A hollow displacer, moving 25 mm at 72 rpm in a 60 mm helium cylinder, needs a cap at its warm end that joins it to the drive rod and lets gas through. Taking the displacer's end face as datum: inside it has an M46 x 1 thread, and a porous disc 45 mm across lies 9 mm deep, to be held in place. Below the face a piston ring, 60 x 54 x 4 mm, needs a groove; the 10 mm rod ends 5 mm below the face, with a 4 mm cross hole another 5 mm down. At the stroke's end the cylinder's floor is 17.5 mm below the face, and empty space there wastes cooling. The rod pushes and pulls with up to 150 N for 16,000 hours, near room temperature. Its pin, 40 mm long, must come out at overhaul but never touch the cylinder. 300 a year.

This end stays warm, so the cap needn't insulate, and aluminium gives sound threads at little moving mass. It is turned from 6061-T6, then drilled and tapped.

The head is 59 mm across and 12 mm thick. A step of 54 mm, 4 mm long, forms the piston ring's groove together with the displacer's end face, so the ring goes on without being stretched over a shoulder. Together they reach 16 mm below the displacer, leaving 1.5 mm to the cylinder's floor.

The rod enters an 11 mm deep hole and is held by the cross pin. An M5 set screw at each end of the pin's hole shuts it in; the screws are secured with thread locker and sit below the surface, so neither they nor the pin can score the cylinder.

Gas passes through four 5 mm holes on a 30 mm circle, set at 45 degrees to the pin so as to miss it. They open into a recess 38 mm across and 2 mm deep, which spreads the gas over the porous disc, while the rim around it holds the disc down. Thread locker on the M46 thread keeps the rod's push and pull from working the cap loose.

CAD program (CadQuery, mm):

```python
"""Displacer cap. z = 0 is the head's underside, 16 mm below the displacer's end face; +z points into the displacer."""

import cadquery as cq

PITCH = {3: 0.5, 4: 0.7, 5: 0.8, 6: 1, 8: 1.25, 10: 1.5, 12: 1.75}  # ISO 261 coarse
UNDERCUT = 1.6  # relief of the M46 x 1 thread, on the diameter
SLIP = 0.1  # play of the rod and the pin in their holes, on the diameter
CAP_D, CAP_T, CAP_THREAD, CAP_PORT, CAP_PORT_PCD, ROD_IN = 59, 12, 46, 5, 30, 11
SEAL_W = 4
SEAL_1_ID = 54
THREAD_L = 9
PLENUM_1_D = 38
PIN_D = 4
ROD_PIN_AT = 5
PIN_SCREW_IN = 11
ROD_D = 10


def tapped(plane, d, depth, pitch=None):
    """Cutter of a blind tapped hole, along the normal of the plane."""
    pitch = pitch or PITCH[d]
    thread = cq.Workplane(plane).circle(d / 2).extrude(depth)
    drill = cq.Workplane(plane).circle((d - pitch) / 2).extrude(depth + 2 * pitch)
    return thread.union(drill)


shoulder = CAP_T + SEAL_W
top = shoulder + THREAD_L
cap = (
    cq.Workplane("XY")
    .circle(CAP_D / 2).extrude(CAP_T)
    .faces(">Z").workplane().circle(SEAL_1_ID / 2).extrude(SEAL_W)
    .faces(">Z").workplane().circle((CAP_THREAD - UNDERCUT) / 2).extrude(2)
    .faces(">Z").workplane().circle(CAP_THREAD / 2).extrude(THREAD_L - 2)
    .faces("<Z or >Z").edges().chamfer(0.7)
    .faces(">Z").workplane().hole(PLENUM_1_D, 2)
    .faces("<Z").workplane().hole(ROD_D + SLIP, ROD_IN)
)
cap = cap.cut(
    cq.Workplane("XY")
    .polarArray(CAP_PORT_PCD / 2, 45, 360, 4)
    .circle(CAP_PORT / 2).extrude(top)
)

pin_z = ROD_IN - ROD_PIN_AT
cap = cap.cut(
    cq.Workplane("XZ", origin=(0, 0, pin_z))
    .circle((PIN_D + SLIP) / 2).extrude(CAP_D, both=True)
)
for side in (-1, 1):  # two set screws shut the pin in
    plane = cq.Plane(origin=(0, side * CAP_D / 2, pin_z), xDir=(1, 0, 0), normal=(0, -side, 0))
    cap = cap.cut(tapped(plane, 5, PIN_SCREW_IN))

result = cap
```
